- Job: rainproof top over a drone's satellite receiver, which looks at the sky through it.
- Datum: centre of the joint with the lower half, z up.
- Lower half: rim of outer radius 31.5 mm at z = 0, with a centring lip of outer radius 29.5 that stands 1.5 high. The two halves are bonded.
- Receiver: its ceramic antenna is 25 × 25 mm and reaches z = 3.6. Nothing may touch it.
- Nothing that blocks or detunes satellite signals may lie above it.
- Outdoors in sun and rain, on the aircraft's highest point; it gets knocked in handling.
- 60 a year.

Signals must come through this piece, so metal is out, in the wall and in the paint. I print it in PA12 powder and coat it with a paint that holds no metal.

The form is half an ellipsoid, 31.5 mm in radius and 10 mm high. Water runs off it, and it has no hole or screw that could leak. The wall is 1.4 mm at crown and rim and about 1.2 mm between, and the curve stiffens it against knocks.

Inside, the crown is at 8.6 mm, which leaves 5 mm over the middle of the ceramic. Its corners lie 17.7 mm from the axis, where the shell has come down to about 7 mm; 3.4 mm of air remains there.

At the joint the inner radius is 30.1 mm. The curve closes in to about 29.6 mm at the top of the centring lip, so the cap settles within 0.2 mm of centre without a step of its own.

The part in FreeCAD (millimetres):

```python
"""Antenna cap."""

import math

import FreeCAD as App
import Part
from FreeCAD import Vector

CAP_R = 31.5
CAP_H = 10
CAP_WALL = 1.4


def half_bowl(height, inset, side):
    """Half of the mushroom, under (-1) or over (1) its widest line."""
    centre = Vector(0, 0, 0)
    rim = Vector(CAP_R - inset, 0, 0)
    pole = Vector(0, 0, side * (height - inset))
    arc = Part.ArcOfEllipse(Part.Ellipse(rim, pole, centre), 0, math.pi / 2)
    profile = Part.Wire([
        arc.toShape(),
        Part.LineSegment(pole, centre).toShape(),
        Part.LineSegment(centre, rim).toShape(),
    ])
    return Part.Face(profile).revolve(centre, Vector(0, 0, 1), 360)


cap = half_bowl(CAP_H, 0, 1)
cap = cap.cut(half_bowl(CAP_H, CAP_WALL, 1))

result = cap
Part.show(result)
```
